One bracket holds the eject-button board and the hood switch behind the front wall of our reader; 400 a year. x is from the centreline, y from the cabinet's front, z from the bench, in mm.

It stands on the deck at z 128, on two M3 screws at (-172.5, 25) and (-172.5, 37). The board stands in front, on standoffs 5 long, its back at y 10.6; their M3 studs point backward at x -192 and -170, z 159. The board's cable plug leaves backward at x -181, z 146; allow 18 x 12. The switch lies behind the bracket, on M2 screws at x -185.75 and -176.25, z 208, and needs 3 of height adjustment. A rib on the hood comes down to z 216.

Thumb force on the button is up to 4 N. Allow 1 N at the switch. Dry indoor air.

The board and the switch both mount on upright faces, so one upright sheet can carry both, with a foot bent back along the deck. It is 2 mm aluminium 5052-H32, laser cut and bent once with a 2 mm inner radius.

The upright's front face lies at y 15.6, exactly one standoff behind the board. It ends at z 214, 2 mm under the hood's rib. The bracket is 34 mm wide. A cut-out of 18 x 12 mm passes the cable plug and leaves 16 mm of metal beside it. If I take that weaker width all the way down, 4 N on the button bends the upright only 0.05 mm, so the key still feels firm.

The switch screws run in upright slots, 2.4 mm wide with 3 mm of travel, to set the point at which the hood trips it. The first foot hole keeps its edge nearly 4 mm from the bend, so it stays round.

The model, in OpenSCAD:

```openscad
// Key bracket.

$fn = 96;
eps = 0.01;

CLEAR_2 = 2.4;
CLEAR_3 = 3.4;
KEY_X = -181;
BUTTON_Z = 159;
SHEET_T = 2;
DECK_Z = 128;
PCB_T = 1.6;
CAM_X = -172.5;
CAM_HOLES = [25, 37];
KEY_Y = 9;
KEY_LIFT = 5;
KEY_HOLES = [-11, 11];
SWITCH_Z = 208;
SWITCH_SET = 3;
BRACKET_Y = KEY_Y + PCB_T + KEY_LIFT;
BRACKET_W = 34;
KEY_SOCKET = [0, -13];
SWITCH_HOLES = [-4.75, 4.75];
BRACKET_TOP = SWITCH_Z + 6;
BRACKET_END = CAM_HOLES[1] + 6;

function arc(c, r, from, to, n = 24) =
    [for (i = [0:n]) let (a = from + (to - from) * i / n) c + r * [cos(a), sin(a)]];

// A box between two limits on each axis.
module block(x, y, z) {
    translate([x[0], y[0], z[0]])
        cube([x[1] - x[0], y[1] - y[0], z[1] - z[0]]);
}

// A hole that runs down from the origin.
module bore(d, depth) {
    translate([0, 0, -depth - eps])
        cylinder(d = d, h = depth + 2 * eps);
}

// A slot that runs down from the origin, along the y axis.
module slot(d, travel, depth) {
    hull()
        for (y = [-travel / 2, travel / 2])
            translate([0, y, 0])
                bore(d, depth);
}

// Sheet bent from the upright to the foot, with an inner radius of one thickness.
module folded() {
    bend = [BRACKET_Y + 2 * SHEET_T, DECK_Z + 2 * SHEET_T];
    translate([KEY_X - BRACKET_W / 2, 0, 0])
        rotate([90, 0, 90])
            linear_extrude(BRACKET_W)
                polygon(concat(
                    [[BRACKET_Y, BRACKET_TOP]],
                    arc(bend, 2 * SHEET_T, 180, 270),
                    [[BRACKET_END, DECK_Z], [BRACKET_END, DECK_Z + SHEET_T]],
                    arc(bend, SHEET_T, 270, 180),
                    [[BRACKET_Y + SHEET_T, BRACKET_TOP]]
                ));
}

difference() {
    folded();

    block([KEY_X - 9, KEY_X + 9],
          [0, BRACKET_Y + SHEET_T + eps],
          [BUTTON_Z + KEY_SOCKET[1] - 6, BUTTON_Z + KEY_SOCKET[1] + 6]);

    for (y = CAM_HOLES)
        translate([CAM_X, y, DECK_Z + SHEET_T])
            bore(CLEAR_3, SHEET_T);

    for (x = KEY_HOLES)
        translate([KEY_X + x, BRACKET_Y, BUTTON_Z])
            rotate([90, 0, 0])
                bore(CLEAR_3, SHEET_T);

    // the hood switch is set in height
    for (x = SWITCH_HOLES)
        translate([KEY_X + x, BRACKET_Y, SWITCH_Z])
            rotate([90, 0, 0])
                slot(CLEAR_2, SWITCH_SET, SHEET_T);
}
```
